Design a holder for the magnetic limit switch that stops a rail cart at the end of its track.

The switch body is 50 mm wide, 56 mm high and 30 mm deep. Two M5 x 12 screws go in from its front, 30 mm apart on its mid-height, and reach 5 mm out of its back. Its centre must hang 63 mm below a 12.7 mm steel flange of the cart's frame, with its back upright and parallel to the rail. A plugged lead leaves on one side.

Below the switch passes an end stop, so the holder may not reach lower than the switch does. The switch weighs 120 g; expect jolts and grinding dust. Two per cart, 100 a year.

The switch needs only a flat back and two threads, so the bracket is a single flat plate welded by its top edge to the flange. A folded angle with screws would add a bend and two more fasteners.

It is 50 mm wide, like the switch, and leaves the side with the plug free. From the flange it runs 83 mm down and ends 8 mm above the switch's lower edge, so the end stop meets nothing new. The lower corners are rounded 5 mm.

The screws reach 5 mm out of the switch, which suits 4.76 mm plate: an M5 thread gets about six turns, and no nuts are needed behind. The plate is laser-cut from S235 and tapped, then painted with the frame.

CAD program (CadQuery, mm):

```python
"""Switch bracket, drawn lying flat. The origin is level with the switch's centre; y points up, to the flange at y = 63, and the switch sits on the face at z = 4.76."""

import cadquery as cq

T5 = 4.76
TREAD_D = 350
FLANGE_H = 20
RAIL_Z = FLANGE_H
AXLE_Z = RAIL_Z + TREAD_D / 2
SEAT_A = 140
SHIM_T = 10
SEAT_IN = SEAT_A + SHIM_T
SEAT_Z = AXLE_Z + SEAT_IN
SWITCH = (50, 56, 30)
SWITCH_Z = RAIL_Z + 262
SWITCH_SCREWS = 30
BOTH = (-1, 1)

bottom = -SWITCH[1] / 2 + 8
top = SEAT_Z - SWITCH_Z

plate = (
    cq.Workplane("XY", origin=(0, bottom, 0))
    .box(SWITCH[0], top - bottom, T5, centered=(True, False, False))
    .faces("<Y")
    .edges("|Z")
    .fillet(5)
    .faces(">Z")
    .workplane(origin=(0, 0, T5))
    .pushPoints([(s * SWITCH_SCREWS / 2, 0) for s in BOTH])
    .hole(5)  # M5
)

result = plate
```
